Behind a tinted window, a driverless scrubber has a depth camera and two range finders that watch for stair edges. They need one part that keeps stray light off the window's back and aims the range finders.

Datum: the front face of an upright steel bracket, at the window's middle. The window's clear opening is 162 × 98 mm with 16 mm corners, and the pane's back is 34 mm ahead; keep 5 mm off it. The camera, 90 × 25 × 25 mm, sits in the middle and is screwed from behind by two M4 screws at ±22.5 mm. Its lead leaves at the centre.

Each range finder is an M18 × 1 barrel, 50 mm long, with two nuts 24 mm across flats. Its middle lies 63 mm to the side, 26 mm up and 1 mm ahead; it looks 45 degrees down and 10 degrees outward. The bracket is 84 mm wide, with free room beside it. 200 a year.

Two barrels at compound angles through the floor of a box would need angled cores in a mould. At 200 a year I sinter the part in black PA12, which needs no tool and reflects little.

It is an open tray with 2 mm walls. Its inside has the window's outline, 162 × 98 mm, so the walls stay out of view. It is 27 mm deep and stops 7 mm short of the pane. The camera stands on the 2 mm floor, and its front comes level with the rim. Its two screws pass through 4.5 mm holes and clamp the tray to the bracket as well; a 12 mm hole lets out the lead.

Each range finder sits in a sleeve 34 mm long, 26 mm outside and 18.4 mm inside. The barrel is 50 mm long, so both ends stand out for a nut. The sleeve sets the angle, and nobody has to aim anything at assembly. The sleeves pass beside the bracket.

The model, in FreeCAD:

```python
"""Camera shade. Keeps stray light off the back of the front pane, and aims the edge sensors; z = 0 lies on the bracket."""

import math
import FreeCAD as App
import Part
from FreeCAD import Vector


def sind(angle):
    return math.sin(math.radians(angle))


def cosd(angle):
    return math.cos(math.radians(angle))


def tand(angle):
    return math.tan(math.radians(angle))


SIDES = (-1, 1)
CLEAR = {3: 3.4, 4: 4.5, 5: 5.5, 6: 6.6, 8: 9}
WINDOW_W = 162
WINDOW_H = 98
WINDOW_R = 16
SHADE_DEPTH, SHADE_T = 27, 2
EDGE_AT, EDGE_DIP, EDGE_SPLAY = (63, 26, 1), 45, 10  # two range finders behind the front pane watch the floor 0.8 m ahead of the drive wheel
EDGE_D = 18
SLEEVE_D = 26
SLEEVE_L = 34


def facing(point, way):
    """The placement at a point whose z points that way."""
    return App.Placement(Vector(*point), App.Rotation(Vector(0, 0, 1), Vector(*way)))


def oblong(width, height, radius, depth, z=0):
    block = Part.makeBox(width, height, depth, Vector(-width / 2, -height / 2, z))
    corners = [e for e in block.Edges if e.BoundBox.ZLength > depth / 2]
    return block.makeFillet(radius, corners)


def pierce(points, d):
    """Holes right through the piece being built."""
    return [Part.makeCylinder(d / 2, 3000, Vector(x, y, -1500)) for x, y in points]


DEPTH_SCREW_X = 22.5


def edge_seats():
    """The middles of the edge sensors in the camera's shade; z points along their beams."""
    x, y, z = EDGE_AT
    return [facing((s * x, y, z), (s * sind(EDGE_SPLAY), -tand(EDGE_DIP), cosd(EDGE_SPLAY))) for s in SIDES]


def seated(radius):
    """Cylinders as long as the sleeves, centred on the edge sensors."""
    cylinder = Part.makeCylinder(radius, SLEEVE_L, Vector(0, 0, -SLEEVE_L / 2))
    return [cylinder.transformed(seat.toMatrix()) for seat in edge_seats()]


shade = oblong(WINDOW_W + 2 * SHADE_T, WINDOW_H + 2 * SHADE_T, WINDOW_R + SHADE_T, SHADE_DEPTH)
shade = shade.cut(oblong(WINDOW_W, WINDOW_H, WINDOW_R, SHADE_DEPTH, SHADE_T))
shade = shade.fuse(seated(SLEEVE_D / 2)).removeSplitter()
shade = shade.cut(seated(EDGE_D / 2 + 0.2))
shade = shade.cut(pierce([(s * DEPTH_SCREW_X, 0) for s in SIDES], CLEAR[4]))
shade = shade.cut(pierce([(0, 0)], 12))

result = shade.removeSplitter()
Part.show(result)
```
